Each wheel module of a heavy transport robot hangs on two short pins and rocks ±3° about them as the floor changes; one pin bears up to 19 kN in the worst stop. Counting inward from the outer face of the lug that holds it, the pin passes a 35 mm bore 25 mm long, then enters a greaseless 35 mm bush that lies between 25.5 and 51.5 mm, behind which the hole ends at 54.5 mm. That outer face has two M6 threads, 25 mm above and below the axis, and a gearmotor stands 16.5 mm in front of it. Make 320 a year.

The pin is a plain journal with a flange, turned in one piece from 42CrMo4. The shank is 34.96 mm, a running fit in the 35 mm bores, and 50 mm long, so it fills nearly the whole bush and ends 4.5 mm before the bottom of the hole.

About 22.5 mm of full diameter lies in the bush. At 19 kN the pressure is 19,000 / (35 x 22.5) = 24 MPa. The load acts about 12 mm beyond the lug, which bends the pin by roughly 230 Nm, or 55 MPa. So wear matters more than strength, and the shank is hardened and ground for the dry bush.

The flange is 62 mm across and 6 mm thick. Two M6 screws through it keep the pin from turning or creeping out. With 6 mm screw heads it takes 12 of the 16.5 mm in front of the gearmotor.

CAD program (OpenSCAD, mm):

```openscad
// Tilt pin.

$fn = 96;

RUN_FIT = 0.04;
TILT_D = 35;
TILT_FLANGE = [62, 6];
TILT_PIN_L = 50;
TILT_SCREW = 25;
CLEAR_M6 = 6.6;
eps = 0.01;

TILT_HOLES = [[0, -TILT_SCREW], [0, TILT_SCREW]];
TILT_PIN_D = TILT_D - RUN_FIT;
TILT_PIN_PROFILE = [
    [0, -TILT_PIN_L],
    [TILT_PIN_D - 2, -TILT_PIN_L],
    [TILT_PIN_D, 2 - TILT_PIN_L],
    [TILT_PIN_D, 0],
    [TILT_FLANGE[0], 0],
    [TILT_FLANGE[0], TILT_FLANGE[1]],
    [0, TILT_FLANGE[1]]
];

// The face that is revolved about Z, from (diameter, z) points.
module half_section(points) {
    polygon([for (p = points) [p[0] / 2, p[1]]]);
}

module through_holes(points, d, top, depth) {
    for (p = points)
        translate([p[0], p[1], top - depth - eps])
            cylinder(d = d, h = depth + 2 * eps);
}

difference() {
    rotate_extrude() half_section(TILT_PIN_PROFILE);
    through_holes(TILT_HOLES, CLEAR_M6, TILT_FLANGE[1], TILT_FLANGE[1]);
}
```
